A flat band of motor cores, 12.5 mm wide and 1.8 mm thick, winds and unwinds like a clock spring round a robot's wrist axis as the wrist turns through 230 degrees. The inner end needs a hub that turns with the wrist and leads the band into the hollow trunnion. Heights are from the trunnion's end face, which is 58 mm across with a 38 mm bore. A rubber grommet fills that bore from 5.5 mm below the face. Two M3 threads lie on a 46.5 mm circle, opposite each other, among sunk screws that should be covered. Seen from outside, the band winds inward counterclockwise and meets the hub 120 degrees past one of these threads. The band runs between +3.5 and +16 mm and may not bend tighter than 15 mm in radius where it moves. A fixed cup surrounds it, 29 mm in radius, with its roof at +16.5 mm. Nothing may chafe the band; 300 wrists are built a year.

The shape combines a floor, a thin slit hub and a spigot, carries almost no load and is needed 300 times. That suits sintered PA12: no mould, and tumbling makes it smooth enough for the band.

The hub's radius is 15 mm, the tightest the band allows, which leaves 14 mm to the cup for its turns. A window of 38 degrees, open at the top, lets the band through to the 25 mm bore, and its upright edges are rounded by about 1.1 mm. The floor's edge at the bore, where the band turns down into the trunnion, is drawn square and could chafe it. In the window that edge must be rounded by 1 mm before the part is made.

A floor 3 mm thick covers the trunnion's screws and keeps the band's edge off them. At 28.5 mm radius it runs 0.5 mm inside the cup, and the hub ends 0.5 mm under the roof, so the band can't slip past either. A 37.5 mm spigot, 4.5 mm deep, centres the part and stops 1 mm short of the grommet. The two screws are countersunk, flush under the band.

The part in CadQuery (millimetres):

```python
"""Coil drum. Its floor covers the trunnion and its screws. z runs outward along the wrist axis, with the trunnion's end face at z = 42.5; the values named Y are heights on z."""

import math
import cadquery as cq

LEAD = 0.5  # lead-in chamfers
CLEAR = {2.5: 2.9, 3: 3.4, 4: 4.5, 5: 5.5, 6: 6.6, 8: 9}
TRUNNION_Y = (28.5, 42.5)
TRUNNION_CIRCLE = 46.5
TRUNNION_BORE = 38
COIL_Y = (46, 58.5)
DRUM_R, DRUM_BORE_R, DRUM_SPIGOT, DRUM_WINDOW = 15, 12.5, 4.5, (-162, -124)  # the drum's hub, its spigot in the trunnion, and the window that the band goes in by, in degrees clockwise from +x
CUP_R = 29
COIL_PLAY = 0.5


def polar(r, angle):
    return (r * math.cos(math.radians(angle)), r * math.sin(math.radians(angle)))


DRUM_FLOOR = COIL_Y[0] - COIL_PLAY


def coil_wall(radii, width):
    """A ring with a window, whose edges are rounded for the band. The window is centred on +x."""
    return (
        cq.Sketch()
        .circle(radii[1])
        .circle(radii[0], mode="s")
        .polygon([(0, 0), polar(2 * radii[1], -width / 2), polar(2 * radii[1], width / 2), (0, 0)], mode="s")
        .vertices()
        .fillet(0.45 * (radii[1] - radii[0]))
        .reset()
    )


spigot, foot = TRUNNION_BORE / 2 - 0.25, TRUNNION_Y[1] - DRUM_SPIGOT
wall = (
    cq.Workplane("XY", origin=(0, 0, DRUM_FLOOR))
    .placeSketch(coil_wall((DRUM_BORE_R, DRUM_R), DRUM_WINDOW[1] - DRUM_WINDOW[0]))
    .extrude(COIL_Y[1] - DRUM_FLOOR)
)

result = (
    cq.Workplane("XZ")
    .polyline([
        (DRUM_BORE_R, DRUM_FLOOR),
        (CUP_R - COIL_PLAY, DRUM_FLOOR),
        (CUP_R - COIL_PLAY, TRUNNION_Y[1]),
        (spigot, TRUNNION_Y[1]),
        (spigot, foot + LEAD),
        (spigot - LEAD, foot),
        (DRUM_BORE_R + 1, foot),
        (DRUM_BORE_R, foot + 1),
    ])
    .close()
    .revolve(360, (0, 0, 0), (0, 1, 0))
    .union(wall)
    .rotate((0, 0, 0), (0, 0, 1), -(DRUM_WINDOW[0] + DRUM_WINDOW[1]) / 2)
    .copyWorkplane(cq.Workplane("XY", origin=(0, 0, DRUM_FLOOR)))
    .pushPoints([(-TRUNNION_CIRCLE / 2, 0), (TRUNNION_CIRCLE / 2, 0)])
    .cskHole(CLEAR[3], 7, 90)
)
```
